Body of a sealed pneumatic gripper; 500 a year. Datum: mounting face, z 0, on the axis. Millimetres.
- Three jaws at 0, 120, 240 degrees, z 51.5: 18.5 square, corners 6.5; key 16 wide, 16.4 high, 1.7 below the jaw's top and 0.4 above its underside, bearing on its sides and four 30-degree lands, inside radius 19. Travel 6, faces at radius 36 closed. Each bears 25 N m roll, 18 N m tipping.
- Jaw seals: grooves 2.5 deep, 3 wide, from radius 30.
- Wedge: rod 11; head radius 17, arms 8 wide, z 40.5 to 58.2.
- Piston: bore 40, z 5 to 28.2, 8 bar. Spring 31 across, top at z 38.
- Lower cap: 47 disc, three 9 lobes on a 51 circle, 2.7 deep, M3 screws.
- Top cap: flange 40 x 1, thread M36 x 0.5, depth 4.4.
- Robot: three M5/M6 on a 56 circle; two 4 dowels 66 apart.
- M5 air ports, M3 breather, size 8 switches.
- Coolant, chips; height limit 75.

Piston, rod and jaws slide directly in this body, so it is 6061-T6, hard anodised, with no liners. It is turned from both ends for the bore, rod guide and cap seats, then milled.

The body is 74 across and 65.5 high, with flats 34 from the axis for the jaws and the air ports. Three scallops give the M5 screws a ledge at z 44.5. A wall between cylinder and jaws guides the rod, holds its seal and stops the piston on a boss.

Each jaw passage has a wide part and, inside radius 19, a narrow part for the key. The narrow roof lies 1.3 lower, which leaves at least 1.5 of metal under the top cap's seat, where a tipped jaw presses. The wide part's corners have a radius of 6, so the jaw's rounder corners run clear.

The bore is relieved to 41.2 up to z 6, and a cone follows. The piston's seal thus passes the lower air drilling untouched.

CAD program (FreeCAD, mm):

```python
"""Housing."""

import math
import FreeCAD as App
import Part
from FreeCAD import Vector

THIRDS = (0, 120, 240)                  # directions of the jaws
SCALLOPS = (60, 180, 300)               # directions of the scallops and mounting holes
PORT_SIDE = 180                         # direction of the port flat
EDGE = 0.3                              # broken edges
POINT = 140
PITCH = {3: 0.5, 4: 0.7, 5: 0.8, 6: 1}  # ISO metric coarse threads
CORE = {d: round(d - pitch, 1) for d, pitch in PITCH.items()}
BODY_D, BODY_H = 74, 65.5
FLAT = 34                               # jaw flats and port flat, from the axis
LEDGE_Z = 44.5
SCALLOP_R, SCALLOP_AT, SCALLOP_ROOT = 35, 56.5, 0.5
TIP_R, TIP_Z = 0.4, 45.2                # round upright edges between flats and scallops, and where they start
RIM_ARC = 70                            # the broken edge of a ledge stops short of its tips
MOUNT_PCD = 56
MOUNT_SINK_D, MOUNT_SINK = 9.5, 5
MOUNT_D, MOUNT_M, MOUNT_THREAD = 5.1, 6, 12
DOWEL_D, DOWEL_DEPTH, DOWEL_SPAN = 4, 6, 66
GROOVE_W, GROOVE_TOP, GROOVE_LIP = 5.4, 37.5, 4.5
GROOVE_DEPTH, TEE_W, TEE_H = 9, 6.5, 4
BRACKET_M, BRACKET_SPAN, BRACKET_Z = 3, 12, 27
BRACKET_THREAD, BRACKET_HOLE = 4.5, 6
JAW_Z, JAW_SIZE, JAW_CORNER = 51.5, 18.5, 6.5
STROKE = 6
PASSAGE_IN = 3                          # the passages meet in the middle
PASSAGE_CORNER = 6                      # it clears a jaw's round corners, which only carry the seal
KEY_W = 16
LAND_W, LAND_SLOPE = 2.2, 30            # the lands bear on both sides of the wedge's well
KEY_OUT, KEY_CORNER = 19, 3             # the passage's narrow part
KEY_DROP = 1.3                          # its roof lies lower than the oval's, and its floor level with it
KEY_H = JAW_SIZE - KEY_DROP - 2 * (KEY_CORNER + LAND_W * math.sin(math.radians(LAND_SLOPE)))
MOUTH_GAP, MOUTH_DEPTH = 1.25, 1
GLAND_GAP, GLAND_W = 2.5, 3
GLAND_X = FLAT - MOUTH_DEPTH - GLAND_W
SLOPE = 40
LIFT = STROKE / math.tan(math.radians(SLOPE))
ARM_ROOT = 10
ROD_D = 11
WELL_Z, WELL_L, WELL_W, WELL_CORNER = 40, 17.4, 9, 3.2  # three-armed well for the wedge
CAP_D = 40
CAP_FLANGE = 1
CAP_M, CAP_PITCH = 36, 0.5
CAP_CORE_D = CAP_M - CAP_PITCH
CAP_THREAD = 3.7
ROOF_LAND = 1.5                               # between the seat's floor and the passages, whose roofs bear the jaws' inner ends
CAP_BORE = BODY_H - JAW_Z - JAW_SIZE / 2 + KEY_DROP - ROOF_LAND
CORD_ROOM = 0.78
TOP_RING_ROOM_D = 38.4
BORE_D = 40
PISTON_Z = 5
PISTON_H = 16
BOSS_D, BOSS_Z = 23, PISTON_Z + PISTON_H + LIFT
ENTRY_D, ENTRY_Z, ENTRY_LEAD = 41.2, 6, 2     # the piston seal passes the lower cross drilling untouched, then a cone leads it in
SPRING_ROOM_D, CEILING_Z = 39.5, 38
ROD_GROOVE_D = 14.1
ROD_GROOVE_W = 2.2
ROD_GROOVE_Z = 33.5
RECESS_D = 47
RECESS = 2.7
LOBE_D, LOBE_ROOT, LOBE_PCD, LOBE_ANGLE = 9, 4, 51, 95
LID_M = 3
LID_THREAD = 11.5
LID_HOLE = 13
PORT_M, PORT_SPAN, PORT_Z = 5, 12, 9
PORT_THREAD, PORT_HOLE = 4.5, 8.5
RISER_AT, RISER_SPAN, RISER_THREAD, RISER_PAST = 27, 18, 4.3, 2.5
CROSS_SPAN, CROSS_LOW, CROSS_HIGH = 22, 4.5, 36
CROSS_D, CROSS_DEPTH = 2, 19.5
PLUG_M = 3
PLUG_THREAD, PLUG_HOLE = 3.8, 10              # the tap drill runs on past the riser
VENT_SEAT_D, VENT_SEAT_WALL, VENT_AT, VENT_M = 7.5, 0.5, 20.7, 3
VENT_THREAD = 4.8
VENT_DEPTH = 13
ORIGIN, UP = Vector(0, 0, 0), Vector(0, 0, 1)
UP_LAND = Vector(-math.cos(math.radians(LAND_SLOPE)), math.sin(math.radians(LAND_SLOPE)), 0)
KEY_CORNER_AT = Vector(KEY_W / 2 - KEY_CORNER, KEY_H / 2, 0)   # centre of the corner between a flat and a land


def polar(radius, angle, z=0):
    return Vector(radius * math.cos(math.radians(angle)), radius * math.sin(math.radians(angle)), z)


def side(angle, distance=FLAT):
    """The placement of a side face: x to the right, y the height above the base, z outward."""
    return App.Placement(polar(distance, angle), App.Rotation(UP, angle + 90) * App.Rotation(Vector(1, 0, 0), 90))


def shift(x, y, z=0):
    return App.Placement(Vector(x, y, z), App.Rotation())


def placed(shape, placement):
    return shape.transformed(placement.toMatrix())


BASE = App.Placement(ORIGIN, App.Rotation(Vector(1, 0, 0), 180))
LOBES = [LOBE_ANGLE + a for a in THIRDS]
CROSSES = [(-CROSS_SPAN / 2, CROSS_LOW), (CROSS_SPAN / 2, CROSS_HIGH)]      # on the port flat: opens, closes
RISERS = [(RISER_SPAN / 2, PORT_Z + RISER_PAST), (-RISER_SPAN / 2, CROSS_HIGH + RISER_PAST)]  # y and depth


def turned(profile):
    """A solid of revolution about Z from (radius, z) corners."""
    corners = [Vector(r, 0, z) for r, z in profile]
    return Part.Face(Part.makePolygon(corners + corners[:1])).revolve(ORIGIN, UP, 360)


def drilled(d, depth, thread=None, thread_depth=0, angle=POINT, lead_in=0):
    """The room of a blind hole along -Z with the drill's point, tapped if a thread is named."""
    point = d / 2 / math.tan(math.radians(angle / 2))
    mouth = [(d / 2 + lead_in, 0), (d / 2, -lead_in)] if lead_in else [(d / 2, 0)]
    if thread:
        mouth = [(thread / 2, 0), (thread / 2, -thread_depth), (d / 2, -thread_depth)]
    return turned([(0, 0), *mouth, (d / 2, -depth), (0, -depth - point)])


def tapped(m, thread_depth, depth):
    return drilled(CORE[m], depth, m, thread_depth)


def rounded(corners):
    """A polygon with round corners from (point, radius) pairs."""
    arcs = []
    for i, (p, radius) in enumerate(corners):
        back = (corners[i - 1][0] - p).normalize()
        ahead = (corners[(i + 1) % len(corners)][0] - p).normalize()
        half = back.getAngle(ahead) / 2
        run = radius / math.tan(half)
        middle = p + (back + ahead).normalize() * (radius / math.sin(half) - radius)
        arcs.append((p + back * run, middle, p + ahead * run))
    edges = []
    for i, arc in enumerate(arcs):
        edges.append(Part.LineSegment(arcs[i - 1][2], arc[0]).toShape())
        edges.append(Part.Arc(*arc).toShape())
    return Part.Face(Part.Wire(edges))


def rounded_square(size, corner):
    h = size / 2
    return rounded([(Vector(x, y, 0), corner) for x, y in ((h, -h), (h, h), (-h, h), (-h, -h))])


def oval(gap=0):
    """The section of a jaw before its play is taken off, grown by gap all round."""
    return rounded_square(JAW_SIZE + 2 * gap, JAW_CORNER + gap)


def wide_section():
    """The section of a passage's wide part."""
    return rounded_square(JAW_SIZE, PASSAGE_CORNER)


def narrow_section():
    """The section of a passage's narrow part."""
    upper = [KEY_CORNER_AT + Vector(KEY_CORNER, KEY_CORNER * math.tan(math.radians((90 - LAND_SLOPE) / 2)), 0),
             KEY_CORNER_AT + UP_LAND * LAND_W + Vector(KEY_CORNER * math.tan(math.radians(LAND_SLOPE / 2)), KEY_CORNER, 0)]
    right = [(p.x, -p.y) for p in reversed(upper)] + [(p.x, p.y) for p in upper]
    outline = right + [(-x, y) for x, y in reversed(right)]
    return rounded([(Vector(x, y - KEY_DROP / 2, 0), KEY_CORNER) for x, y in outline])


def slot(span, width):
    """An upright slot, with span between the centres of its ends."""
    r, y = width / 2, span / 2
    return Part.Face(Part.Wire([
        Part.Arc(Vector(r, y, 0), Vector(0, y + r, 0), Vector(-r, y, 0)).toShape(),
        Part.LineSegment(Vector(-r, y, 0), Vector(-r, -y, 0)).toShape(),
        Part.Arc(Vector(-r, -y, 0), Vector(0, -y - r, 0), Vector(r, -y, 0)).toShape(),
        Part.LineSegment(Vector(r, -y, 0), Vector(r, y, 0)).toShape()]))


def three_arms(length, width, corner, root):
    corners = []
    for a in THIRDS:
        turn = App.Rotation(UP, a)
        corners += [(turn.multVec(Vector(length, -width / 2, 0)), corner),
                    (turn.multVec(Vector(length, width / 2, 0)), corner),
                    (polar(width / 2 / math.sin(math.radians(60)), a + 60), root)]
    return rounded(corners)


def lobed():
    """The outline of the piston cap's recess."""
    rim, lobe, pitch = RECESS_D / 2, LOBE_D / 2, LOBE_PCD / 2
    out = rim + LOBE_ROOT                     # centres of the roots, from the axis
    spread = math.degrees(math.acos((out ** 2 + pitch ** 2 - (lobe + LOBE_ROOT) ** 2) / (2 * out * pitch)))
    edges = []
    for a in LOBES:
        centre = polar(pitch, a)
        roots = []
        for angle in (a - spread, a + spread):
            at = polar(out, angle)
            on_rim = polar(rim, angle)
            on_lobe = centre + (at - centre) * (lobe / (lobe + LOBE_ROOT))
            middle = at + (on_rim + on_lobe - at * 2).normalize() * LOBE_ROOT
            roots.append((on_rim, middle, on_lobe))
        first, last = roots
        edges += [Part.Arc(*first).toShape(),
                  Part.Arc(first[2], polar(pitch + lobe, a), last[2]).toShape(),
                  Part.Arc(last[2], last[1], last[0]).toShape(),
                  Part.Arc(last[0], polar(rim, a + 60), polar(rim, a + 120 - spread)).toShape()]
    return Part.Face(Part.Wire(edges))


def edge_breaker(distance, angle):
    """An upright diamond about the edge of a ledge."""
    corners = [polar(distance + x, angle, LEDGE_Z + z) for x, z in ((EDGE, 0), (0, EDGE), (-EDGE, 0), (0, -EDGE), (EDGE, 0))]
    return Part.Face(Part.makePolygon(corners))


scallop = Part.makeCylinder(SCALLOP_R, BODY_H)
scallop = scallop.makeFillet(SCALLOP_ROOT, [e for e in scallop.Edges if e.CenterOfMass.z < SCALLOP_ROOT])
scallop = scallop.translated(Vector(SCALLOP_AT, 0, LEDGE_Z))

body = Part.makeCylinder(BODY_D / 2, BODY_H)
beyond = Part.makeBox(BODY_D, BODY_D, BODY_H, Vector(FLAT, -BODY_D / 2, 0))
for a in (*THIRDS, PORT_SIDE):
    body = body.cut(beyond.rotated(ORIGIN, UP, a))
for a in SCALLOPS:
    body = body.cut(scallop.rotated(ORIGIN, UP, a))

below = Part.makeBox(2 * BODY_D, 2 * BODY_D, TIP_Z + 10, Vector(-BODY_D, -BODY_D, -10))
crown = body.cut(below)
crown = crown.makeFillet(TIP_R, [e for e in crown.Edges
                                 if abs(e.BoundBox.ZLength - (BODY_H - TIP_Z)) < 0.01
                                 and math.hypot(e.CenterOfMass.x, e.CenterOfMass.y) > FLAT])

# Body with four flats and three scallops
housing = body.common(below).fuse(crown).removeSplitter()
housing = housing.makeChamfer(EDGE, [e for e in housing.Edges
                                     if e.CenterOfMass.z < 0.01 or e.CenterOfMass.z > BODY_H - 0.01])

# Broken edges of the ledges
for a in SCALLOPS:
    housing = housing.cut(edge_breaker(BODY_D / 2, a - RIM_ARC / 2).revolve(ORIGIN, UP, RIM_ARC))
breaker = edge_breaker(FLAT, PORT_SIDE).translated(Vector(0, -BODY_D / 2, 0))
housing = housing.cut(breaker.extrude(Vector(0, BODY_D, 0)))

# Cylinder, rod guide with its seal groove, spring room and cap recess
housing = housing.cut(lobed().extrude(Vector(0, 0, RECESS)))
cylinder = turned([(0, 0), (RECESS_D / 2 + EDGE, 0), (RECESS_D / 2 - EDGE, 2 * EDGE), (ENTRY_D / 2 + EDGE, 2 * EDGE),
                   (ENTRY_D / 2 + EDGE, RECESS),
                   (ENTRY_D / 2, RECESS + EDGE), (ENTRY_D / 2, ENTRY_Z), (BORE_D / 2, ENTRY_Z + ENTRY_LEAD),
                   (BORE_D / 2, BOSS_Z), (ROD_D / 2 + EDGE, BOSS_Z), (ROD_D / 2, BOSS_Z + EDGE),
                   (ROD_D / 2, ROD_GROOVE_Z), (ROD_GROOVE_D / 2, ROD_GROOVE_Z),
                   (ROD_GROOVE_D / 2, ROD_GROOVE_Z + ROD_GROOVE_W), (ROD_D / 2, ROD_GROOVE_Z + ROD_GROOVE_W),
                   (ROD_D / 2, WELL_Z - EDGE), (ROD_D / 2 + EDGE, WELL_Z), (0, WELL_Z)])
housing = housing.cut(cylinder.rotated(ORIGIN, UP, LOBE_ANGLE))     # its seam falls in a lobe
spring_room = Part.makeCylinder(SPRING_ROOM_D / 2, CEILING_Z - BOSS_Z, Vector(0, 0, BOSS_Z))
spring_room = spring_room.cut(Part.makeCylinder(BOSS_D / 2, CEILING_Z - BOSS_Z, Vector(0, 0, BOSS_Z)))
housing = housing.cut(spring_room)

# Seat and thread of the top cap, and the wedge's well
ring_floor = -CAP_FLANGE - CORD_ROOM
seat = turned([(0, 0), (CAP_D / 2, 0), (CAP_D / 2, -CAP_FLANGE), (TOP_RING_ROOM_D / 2, -CAP_FLANGE),
               (TOP_RING_ROOM_D / 2, ring_floor), (CAP_M / 2, ring_floor), (CAP_M / 2, -CAP_THREAD),
               (CAP_CORE_D / 2, -CAP_THREAD), (CAP_CORE_D / 2, -CAP_BORE), (0, -CAP_BORE)])
housing = housing.cut(seat.translated(Vector(0, 0, BODY_H)))
well = three_arms(WELL_L, WELL_W, WELL_CORNER, ARM_ROOT).translated(Vector(0, 0, WELL_Z))
housing = housing.cut(well.extrude(Vector(0, 0, BODY_H - WELL_Z)))

# Each jaw flat: passage with its narrow part, seal gland, mouth, sensor groove and bracket threads
rooms = []
for shape, inner, outer in ((narrow_section(), PASSAGE_IN, KEY_OUT), (wide_section(), KEY_OUT, FLAT),
                            (oval(GLAND_GAP), GLAND_X, GLAND_X + GLAND_W), (oval(MOUTH_GAP), FLAT - MOUTH_DEPTH, FLAT)):
    rooms.append(placed(shape, side(0, inner) * shift(0, JAW_Z)).extrude(Vector(outer - inner, 0, 0)))
passage = rooms[0].multiFuse(rooms[1:]).removeSplitter()
for a in THIRDS:
    housing = housing.cut(passage.rotated(ORIGIN, UP, a))
    mouth_at = polar(FLAT, a, JAW_Z)
    housing = housing.makeChamfer(EDGE, [e for e in housing.Edges
                                         if abs(e.CenterOfMass.dot(polar(1, a)) - FLAT) < 0.001
                                         and e.CenterOfMass.distanceToPoint(mouth_at) < JAW_SIZE / 2 + GLAND_GAP])
    for width, outer, depth in ((GROOVE_W, FLAT, GROOVE_DEPTH), (TEE_W, FLAT - GROOVE_LIP, TEE_H)):
        groove = placed(slot(2 * GROOVE_TOP - GROOVE_W, width), side(a, outer))
        housing = housing.cut(groove.extrude(polar(-depth, a)))
    for s in (-1, 1):
        housing = housing.cut(placed(tapped(BRACKET_M, BRACKET_THREAD, BRACKET_HOLE),
                                     side(a) * shift(s * BRACKET_SPAN / 2, BRACKET_Z)))

# Robot face
mount = turned([(0, 0), (MOUNT_M / 2, 0), (MOUNT_M / 2, MOUNT_THREAD), (MOUNT_D / 2, MOUNT_THREAD),
                (MOUNT_D / 2, LEDGE_Z - MOUNT_SINK), (MOUNT_SINK_D / 2, LEDGE_Z - MOUNT_SINK),
                (MOUNT_SINK_D / 2, LEDGE_Z - EDGE), (MOUNT_SINK_D / 2 + EDGE, LEDGE_Z), (0, LEDGE_Z)])
for a in SCALLOPS:
    housing = housing.cut(mount.translated(polar(MOUNT_PCD / 2, a)))
for s in (-1, 1):
    housing = housing.cut(placed(drilled(DOWEL_D, DOWEL_DEPTH, lead_in=EDGE), BASE * shift(0, s * DOWEL_SPAN / 2)))
for a in LOBES:
    housing = housing.cut(placed(tapped(LID_M, LID_THREAD, LID_HOLE), BASE).translated(polar(LOBE_PCD / 2, a)))

# Air ways
for y, depth in RISERS:
    housing = housing.cut(placed(tapped(PORT_M, RISER_THREAD, depth), shift(-RISER_AT, y) * BASE))
for s in (-1, 1):
    housing = housing.cut(placed(tapped(PORT_M, PORT_THREAD, PORT_HOLE),
                                 side(PORT_SIDE) * shift(s * PORT_SPAN / 2, PORT_Z)))
for at in CROSSES:
    housing = housing.cut(placed(tapped(PLUG_M, PLUG_THREAD, PLUG_HOLE), side(PORT_SIDE) * shift(*at)))
    housing = housing.cut(placed(drilled(CROSS_D, CROSS_DEPTH), side(PORT_SIDE) * shift(*at)))
vent = side(PORT_SIDE, VENT_AT) * shift(0, JAW_Z)
vent_seat = turned([(0, 0), (VENT_SEAT_D / 2, 0), (VENT_SEAT_D / 2, VENT_SEAT_WALL),
                    (VENT_SEAT_D / 2 + 1, VENT_SEAT_WALL + 1), (0, VENT_SEAT_WALL + 1)])
housing = housing.cut(placed(vent_seat, vent))
housing = housing.cut(placed(tapped(VENT_M, VENT_THREAD, VENT_DEPTH), vent))

result = housing
Part.show(result)
```
